This gear takes the drive from a servo's pinion to the intermediate shaft of a robot's roll gearbox. The pinion has 19 teeth, module 1, unshifted; the ratio is 77 to 19 at 48 mm centres.

The datum is the front face of the shaft's rear bearing, and distances run forwards. The pinion's teeth reach from 1 to 10 mm. The shaft is 12 mm in diameter up to a shoulder at 20 mm, and has a 4 × 4 × 14 key standing 1.6 mm proud. Only the bearing's inner ring, 15.1 mm across, may be touched; the outer ring stands still. Screw heads on the next gear begin at 17 mm. A turning tube of 55 mm diameter passes parallel to the shaft, 69.5 mm away.

Torque is 4 N m steady and 11.2 N m at peak, reversing constantly, at up to 450 rpm in grease. 1,500 gears a year.

Ratio and centres fix 77 teeth of module 1, with a tip diameter of 79 mm. That passes the turning tube by 69.5 − 39.5 − 27.5 = 2.5 mm.

The teeth are 8 mm wide, from 2 to 10 mm, inside the pinion's length and 7 mm short of the screw heads. At peak they carry 11.2 / 0.0385 = 290 N. The constant reversing matters more than strength, so tempered 42CrMo4 is hobbed and its teeth induction hardened against wear.

A 22 mm hub fills the length to the shaft's shoulder, so the gear cannot move along. At the bearing it steps down to 15 mm for the last millimetre and touches only the inner ring. The broached keyway has 0.2 mm over the key. The key's flank sees 11,200 / 6 / (10 × 1.6) = 117 MPa at peak, which steel bears. The bore is ground last, true to the teeth.

The model, in CadQuery:

```python
"""Counter wheel. Its axis is z, which points forwards; the front face of the rear bearing lies at z = 75."""

import math
import cadquery as cq

J4_FAST = (1, 19, 77, 0, 0.05)  # module, pinion, wheel, shift, backlash; the pinion is shifted out and the wheel in; each has half the backlash
COUNTER_BEARING = (10, 26, 8)
COUNTER_D = 12
COUNTER_KEY = (4, 14)
NIP = 0.2
COUNTER_BACK = 67
FAST_TEETH = (77, 85)
SLOW_TEETH = (96, 108)


def polar(r, angle):
    return r * math.cos(math.radians(angle)), r * math.sin(math.radians(angle))


def shaft(z, *steps, edge):
    """An outside profile from z through steps of (diameter, end), with its outer corners broken."""
    profile = []
    for k, (d, end) in enumerate(steps):
        low, high = k == 0 or (d - steps[k - 1][0]) * edge > 0, k == len(steps) - 1 or (d - steps[k + 1][0]) * edge > 0
        profile += [(d - 2 * edge, z), (d, z + abs(edge))] if low else [(d, z)]
        profile += [(d, end - abs(edge)), (d - 2 * edge, end)] if high else [(d, end)]
        z = end
    return profile


def bore(z, *steps, edge):
    return shaft(z, *steps, edge=-edge)


PRESSURE = math.radians(20)


def half_tooth(module, teeth, shift, backlash, radius):
    """Half the angle that an involute tooth fills at a radius, in radians."""
    r = module * teeth / 2
    roll = math.acos(min(r * math.cos(PRESSURE) / radius, 1))
    return (module * (math.pi / 2 + 2 * shift * math.tan(PRESSURE)) - backlash) / (2 * r) + math.tan(PRESSURE) - PRESSURE - math.tan(roll) + roll


def tooth_gaps(module, teeth, shift, backlash, start, end):
    """The gaps between involute teeth, one of which lies on x."""
    r = module * teeth / 2
    root, tip = r + module * (shift - 1.25), r + module * (shift + 1)
    pitch = 360 / teeth
    radii = (root, (root + tip) / 2, tip)
    halves = [math.degrees(half_tooth(module, teeth, shift, backlash, q)) for q in radii]
    falling = [polar(q, half) for q, half in zip(radii, halves)]
    rising = [polar(q, pitch - half) for q, half in zip(radii, halves)]
    gap = (
        cq.Workplane("XY", origin=(0, 0, start))
        .moveTo(*polar(tip + 1, halves[-1]))
        .lineTo(*falling[2])
        .threePointArc(falling[1], falling[0])
        .lineTo(*rising[0])
        .threePointArc(rising[1], rising[2])
        .lineTo(*polar(tip + 1, pitch - halves[-1]))
        .close()
        .extrude(end - start)
        .val()
    )
    return cq.Workplane("XY").polarArray(0, 0, 360, teeth).eachpoint(lambda place: gap.moved(place))


MODULE, _, WHEEL, SHIFT, BACKLASH = J4_FAST
WHEEL_TIPS = MODULE * (WHEEL + 2 - 2 * SHIFT)
COUNTER_STEP = COUNTER_BACK + COUNTER_BEARING[2]
COUNTER_END = SLOW_TEETH[0] - 1

# profiles of (diameter, z), z rising
outside = shaft(COUNTER_STEP, (15, COUNTER_STEP + 1), (22, FAST_TEETH[0]), (WHEEL_TIPS, FAST_TEETH[1]), (22, COUNTER_END), edge=0.3)
inside = bore(COUNTER_STEP, (COUNTER_D, COUNTER_END), edge=0.3)

blank = (
    cq.Workplane("XZ")
    .polyline([(d / 2, z) for d, z in outside + inside[::-1]])
    .close()
    .revolve(360, (0, 0), (0, 1))
)

# the hub's keyway for a DIN 6885 key, with a gap over it
key_width = COUNTER_KEY[0]
keyway = cq.Workplane("XY", origin=(0, 0, COUNTER_STEP)).box(
    COUNTER_D / 2 + 0.4 * key_width + NIP, key_width, COUNTER_END - COUNTER_STEP, centered=(False, True, False)
)

wheel = blank.cut(tooth_gaps(MODULE, WHEEL, -SHIFT, BACKLASH / 2, *FAST_TEETH)).cut(keyway)

result = wheel
```
